Job: carry the small air cylinder that clamps stacks of rulers in a printer's magazine.

Datum: the cylinder's axis, which lies level with the underside of the magazine's plate.
- The plate is 19 mm thick. It ends in two prongs, each from 25 to 45 mm to the side of the axis. Their ends are square and may be tapped.
- The cylinder stands beyond the prongs and pushes back between them. Its body is 45 mm square; its front has four M6 threads on a 34 mm square, and its rod is 16 mm thick.
- Thrust: 483 N at 6 bar. The reaction pushes the part away from the prongs, about 900 times an hour.
- When the magazine is down, a turning disc passes 27.5 mm below the axis.

Yearly need: 360.

A flat plate across the two prongs does the job: 90 × 45 × 12 mm, milled from 6061-T6. Its width reaches the prongs' outer sides and its height matches the cylinder, so it stays 5 mm above the disc.

The rod passes through a 17.5 mm hole. Four M6 screws hold the cylinder from the prong side; their heads fit between the prongs with 3 mm to spare.

Two more M6 screws go into the prongs, 35 mm from the axis and at the middle of their thickness, 9.5 mm above it. The thrust tries to tip the plate about the prongs' upper edge, so these screws carry 483 × 19 / 9.5 = 966 N, or 483 N each.

Between the cylinder's screws and the prongs' screws the lever is 18 mm: 242 N × 18 = 4,350 N mm. At the rod hole, 27.5 mm of width is left, and the stress is about 6.6 MPa. Fatigue is no concern.

CAD program (CadQuery, mm):

```python
"""Clamp bracket.

The origin is on the cylinder's axis, in the face that meets the prongs. z points from the cylinder toward the magazine, and y points down.
"""

import cadquery as cq

PLATE_19 = 19.05
CLEARANCE = {4: 4.5, 5: 5.5, 6: 6.6, 8: 9, 10: 11, 12: 13.5, 16: 17.5}  # ISO 273, medium
COMB_CYLINDER_HOLES = 34
PINCH_BRACKET = (90, 45, 12)
PRONG_X = (25, 45)

width, height, thickness = PINCH_BRACKET
prong_screw_x = sum(PRONG_X) / 2

bracket = (
    cq.Workplane("XY")
    .rect(width, height)
    .extrude(-thickness)
    .faces(">Z")
    .workplane(origin=(0, 0, 0))
    .hole(CLEARANCE[16])
    .faces(">Z")
    .workplane(origin=(0, 0, 0))
    .rarray(COMB_CYLINDER_HOLES, COMB_CYLINDER_HOLES, 2, 2)
    .hole(CLEARANCE[6])
    .faces(">Z")
    .workplane(origin=(0, 0, 0))
    .pushPoints([(-prong_screw_x, -PLATE_19 / 2), (prong_screw_x, -PLATE_19 / 2)])
    .hole(CLEARANCE[6])
)

result = bracket
```
